- In an electric gripper, passes the push of a lead screw's nut to two links that swing the jaws.
- Datum: screw axis, and the face of the nut's flange at z = 0.
- Nut: 10 mm barrel rising from the flange, with M3 threads at y = ±8 in the 4 mm flange. M3 × 12 screws come from above.
- Links: 6 mm thick, eyes 8 mm across, on 3 mm pins along x at y = ±17, z = 4. The pins' free grip is 14.4 mm.
- Frame: legs 66 mm apart along y; with the jaws closed its floor is 1 mm below z = 0.
- Thrust: 400 N peak, shared by both links, either way.
- Dry, thousands of strokes.
- 1,000 a year.

The pins' grip and the nut screws nearly draw this part: a bar 14 mm wide and 8 high, so that an M3 × 12 just fills the nut's 4 mm flange. I make it 42 mm long, which leaves 2.5 mm of metal beyond each pin hole.

Each end is a fork with a 6.4 mm slot, open outward. Its floor is 2 mm clear of the link's eye. The two cheeks are 3.8 mm thick and share 200 N: 200 / (2 × 3.8 × 3) = 9 MPa on the pin hole.

The weakest section is across the nut's 10.2 mm hole, where 3.8 mm of width remain. There 200 × (17 − 8) = 1,800 N mm give 1,800 / 40.5 = 44 MPa, which 6061-T6 carries easily. I saw it from flat bar and ream the pin holes before milling the forks, so that the reamer runs through solid metal and both cheeks line up. It is left bare.

CAD program (build123d, mm):

```python
"""Crosshead."""

from collections import namedtuple
from math import cos, hypot, radians, sin, tan
from build123d import *

LEAD = 0.5
PITCH = {3: 0.5, 4: 0.7, 5: 0.8, 6: 1, 8: 1.25, 10: 1.5, 12: 1, 25: 1.5}
TAP_DRILL = {3: 2.5, 4: 3.3, 5: 4.2, 6: 5, 8: 6.8, 10: 8.5, 12: 11, 25: 23.5}
CLEAR = {3: 3.4, 4: 4.5, 5: 5.5, 6: 6.6, 8: 9}
BORE_LEAD_ANGLE = 30
UP = (0, 0, 1)
FAR = (0, 1, 0)
REAR = (1, 0, 0)
PIN_D = 3
CRANK = (17, 30)
CROSSHEAD = (14, 42, 8)
LINK_T = 6
NUT_HOLES = 16


def facing(at, out, x=None):
    """The plane through a point whose normal points out."""
    across, normal = Vector(x or (FAR if out[0] else REAR)), Vector(out)
    return Plane(origin=at, z_dir=out, x_dir=across - normal * across.dot(normal))


def polar(r, angle):
    return r * cos(radians(angle)), r * sin(radians(angle))


def bolt_circle(d, count, start=0.0, centre=(0, 0)):
    return [(centre[0] + u, centre[1] + v) for u, v in (polar(d / 2, start + 360 * k / count) for k in range(count))]


def pair(apart, centre=(0, 0)):
    return bolt_circle(apart, 2, 0, centre)


def spots(out, level, points):
    """Points of the face that is square to one axis, at that level; each is given by its two other coordinates."""
    k = [abs(c) for c in out].index(1)
    return [(*p[:k], level, *p[k:]) for p in points]


Cut = namedtuple("Cut", "kind at out size depth over through")
MIDDLE = [(0, 0)]


def drilled(out, level, points, d, depth, through=True):
    return Cut("drill", spots(out, level, points), out, d, depth, 0, through)


def reamed(out, level, points, d, depth, through=True):
    return Cut("ream", spots(out, level, points), out, d, depth, 0, through)


def flare(lead, angle=BORE_LEAD_ANGLE):
    """By how much a lead-in cone changes a radius."""
    return lead * tan(radians(angle))


def pocket(out, level, points, size, depth, over=0):
    """size: width, height and corner radius."""
    return Cut("pocket", spots(out, level, points), out, size, depth, over, False)


def pilot_hole(cut):
    """Diameter and full depth of the drill that goes ahead of a tap or reamer."""
    if cut.kind == "tap":
        return TAP_DRILL[cut.size], cut.depth + 2.5 * PITCH[cut.size]
    return round(cut.size - (0.2 if cut.size <= 13 else 0.5), 1), cut.depth + 1


def chamfered(profile):
    """The corners of a turned profile; a third number breaks that corner by so much."""
    points = []
    for before, corner, after in zip([profile[-1], *profile], profile, [*profile[1:], profile[0]]):
        for other in (before, after) if len(corner) == 3 else ():
            share = corner[2] / hypot(other[0] - corner[0], other[1] - corner[1])
            points.append((corner[0] + (other[0] - corner[0]) * share, corner[1] + (other[1] - corner[1]) * share))
        if len(corner) == 2:
            points.append(corner)
    return points


def turned(profile, on=Plane.XY):
    """A profile of (radius, height) revolved about the plane's normal."""
    with BuildPart() as part:
        with BuildSketch(Plane(on.origin, on.x_dir, -on.y_dir)):
            with BuildLine():
                Polyline(*chamfered(profile), close=True)
            make_face()
        revolve(axis=Axis(on.origin, on.z_dir))
    return part.part


def cutter(cut):
    """What one feature takes away, with its mouth at the origin."""
    if cut.kind in ("face", "pocket"):
        with BuildPart() as block:
            with BuildSketch(Plane.XY.offset(-cut.depth)):
                RectangleRounded(*cut.size) if cut.kind == "pocket" else Rectangle(*cut.size)
            extrude(amount=cut.depth + cut.over)
        return block.part
    if cut.kind == "seal_seat":
        r, lead = cut.size[0] / 2, cut.size[1]
        return turned([(0, 0), (r + flare(lead), 0), (r, -lead), (r, -cut.depth), (0, -cut.depth)])
    r = cut.size / 2
    wall = [(r, cut.over), (r, -cut.depth)]
    if cut.kind == "seat":
        wall = [(r + LEAD, 0), (r, -LEAD), (r, -cut.depth)]
    if cut.kind == "ream":
        wall = [(r + 0.3, 0), (r, -0.3), (r, -cut.depth)]
    if cut.kind == "sink":
        head, r = 1.12 * cut.size, CLEAR[cut.size] / 2  # ISO 10642
        wall = [(head, 0), (r, r - head), (r, -cut.depth)]
    floor = [(0, -cut.depth - (0.3 * cut.size if cut.kind == "drill" and not cut.through else 0))]
    if cut.kind in ("tap", "ream") and not cut.through:
        d, deep = pilot_hole(cut)
        floor = [(d / 2, -cut.depth), (d / 2, -deep), (0, -deep - 0.3 * d)]
    return turned([(0, wall[0][1]), *wall, *floor])


def machine(cuts):
    """Takes the features off the part that is being built."""
    tools = [(cut, cutter(cut)) for cut in cuts.values()]
    add([facing(at, cut.out).location * tool for cut, tool in tools for at in cut.at], mode=Mode.SUBTRACT)


CROSSHEAD_CUTS = dict(
    forks=pocket(UP, CROSSHEAD[2], [(0, 19), (0, -19)], (LINK_T + 0.4, 16, 2.2), CROSSHEAD[2] + 0.3),
    nut=drilled(UP, CROSSHEAD[2], MIDDLE, 10.2, CROSSHEAD[2]),
    screws=drilled(UP, CROSSHEAD[2], bolt_circle(NUT_HOLES, 2, 90), CLEAR[3], CROSSHEAD[2]),
    pins=reamed(REAR, CROSSHEAD[0] / 2, pair(2 * CRANK[0], (0, CROSSHEAD[2] / 2)), PIN_D + 0.03, CROSSHEAD[0]))

with BuildPart() as head:
    with BuildSketch():
        Rectangle(*CROSSHEAD[:2])
    extrude(amount=CROSSHEAD[2])
    machine(CROSSHEAD_CUTS)

result = head.part
```
